- Right half of the shell round a hanging tube pump; a left half meets it on top at x 0.
- Datum: middle of the front panel's lower edge; x right, y rear, z up.
- Inside it: side faces at x 55.5, top at z 154.5, front panel at y 0, rear wall to y 147.5, floor at z 0.
- M3 threads behind it at y 48, z 24 and y 134, z 15.
- Mains, 230 V, inside, so the cover must be earthed: the screws in these two threads have toothed washers under their heads, which bite through the paint.
- Pump head, y 52 to 108: its pressure shoe lifts out upward and is as wide as the shell. Tubes leave sideways at z 110.4, with 8 mm stops.
- A latch is bolted through the cover into the pump head, M3, at y 73 and 87, z 89. It pulls up with 47 N.
- A drain spout, 10 mm across, comes out at y 100, z 87.5.
- Syrup may run down outside.
- 120 a year.

The cover carries no load: the latch's 47 N goes through its screws into the pump head. So 1.5 mm aluminium is enough, laser-cut, bent once into side and top, and powder-coated against syrup.

The outer faces lie at x 57 and z 156. The sheet runs past the frame all round: 2 mm below the floor, 1 mm behind the wall, and 7 mm ahead of the panel as a small hood over the controls. The top stops 0.5 mm short of the middle. The coat takes about 0.1 mm, and a bent flange may come out 0.3 mm long, so with a gap of only 0.1 mm the halves could butt before their sides lie on the frame. The left half's designer is asked to end its top 0.5 mm short of the middle too. Behind the pump head the seam lies above the gears and the mains inlet, where syrup could drip in, so waterproof adhesive tape, 20 mm wide, closes the whole seam once both halves are on. Whoever takes a half off must cut the tape, and tape the seam anew afterwards.

A notch from y 51.5 to 108.5 opens side and top above z 104. The tubes' stops clear the edge by 2.4 mm. The shoe reaches from y 52.2 to 107.8, which leaves 0.7 mm at each end: about 0.1 mm of coat and the screws' 0.2 mm of play in their holes take 0.3 mm, so 0.4 mm stays free. A notch only as long as the pump head would leave 0.2 mm, and the shoe could jam on the cover. The left half's designer is asked for the same notch, as the shoe passes that half too.

The spout's hole is 12 mm, which leaves 1 mm all round. The four screw holes are 3.4 mm.

The part in build123d (millimetres):

```python
"""Right pump cover."""

from build123d import *

UP = (0, 0, 1)
RIGHT = (1, 0, 0)
CUT = Mode.SUBTRACT
SHEET, BEND_R = 1.5, 1.5
CLEAR = {3: 3.4, 4: 4.5, 5: 5.5, 6: 6.6, 8: 9}


def at(x, y, z, way=UP):
    """A place whose z axis points the given way; on an upright face its y axis points up."""
    across = (-way[1], way[0], 0) if way[0] or way[1] else (1, 0, 0)
    return Plane((x, y, z), x_dir=across, z_dir=way).location


PUMP_W = 114
PUMP_D = 147.5
PUMP_H = 156
PUMP_HOOD = 7
PUMP_COVER_SCREWS = [(48, 24), (134, 15)]
WELL = (52, 108)
WELL_Z = 104
WELL_Y = sum(WELL) / 2
DRAIN = (20, 87.5)
SPOUT_D = 10
LATCH_SCREWS = [(-7, 89), (7, 89)]


def block(x, y, z, mode=Mode.ADD):
    """A box between three pairs of coordinates."""
    with Locations((sum(x) / 2, sum(y) / 2, sum(z) / 2)):
        Box(abs(x[1] - x[0]), abs(y[1] - y[0]), abs(z[1] - z[0]), mode=mode)


def pierced(places, size, depth=SHEET):
    """A round (diameter) or square-cornered (width, height) opening through a sheet."""
    with Locations(*places):
        if isinstance(size, tuple):
            Box(*size, depth, align=(Align.CENTER, Align.CENTER, Align.MAX), mode=CUT)
        else:
            Cylinder(size / 2, depth, align=(Align.CENTER, Align.CENTER, Align.MAX), mode=CUT)


def folded(plane, line, span, t=SHEET, r=BEND_R):
    """Bent sheet: line is one face of its section in the plane, the metal lies to the left of it, span runs along the plane's normal."""
    near = [Vector(*p) for p in line]
    normals = [Vector(a.Y - b.Y, b.X - a.X).normalized() for a, b in zip(near, near[1:])]
    mitres = [normals[0], *((a + b) / (1 + a.dot(b)) for a, b in zip(normals, normals[1:])), normals[-1]]
    far = [p + m * t for p, m in zip(near, mitres)]
    with BuildSketch() as section:
        add(Face(Wire.make_polygon(far[::-1] + near)))
        for k in range(1, len(near) - 1):
            to_left = normals[k - 1].cross(normals[k]).Z > 0
            for corner, radius in ((near[k], r + t if to_left else r), (far[k], r if to_left else r + t)):
                fillet(section.vertices().sort_by_distance(corner)[0], radius)
    extrude(plane.offset(span[0]) * section.sketch, amount=span[1] - span[0], dir=plane.z_dir)


def pump_cover():
    with BuildPart() as cover:
        folded(Plane.XZ, [(PUMP_W / 2, -2), (PUMP_W / 2, PUMP_H), (0.5, PUMP_H)], (-PUMP_D - 1, PUMP_HOOD))  # tape closes the seam
        block((0, PUMP_W), (WELL[0] - 0.5, WELL[1] + 0.5), (WELL_Z, PUMP_H), CUT)  # clears the shoe in spite of coat and screw play
        pierced([at(PUMP_W / 2, y, z, RIGHT) for y, z in PUMP_COVER_SCREWS + [(WELL_Y + y, z) for y, z in LATCH_SCREWS]], CLEAR[3])
    return cover.part


with BuildPart() as cover:
    add(pump_cover())
    pierced([at(PUMP_W / 2, WELL_Y + DRAIN[0], DRAIN[1], RIGHT)], SPOUT_D + 2)

result = cover.part
```
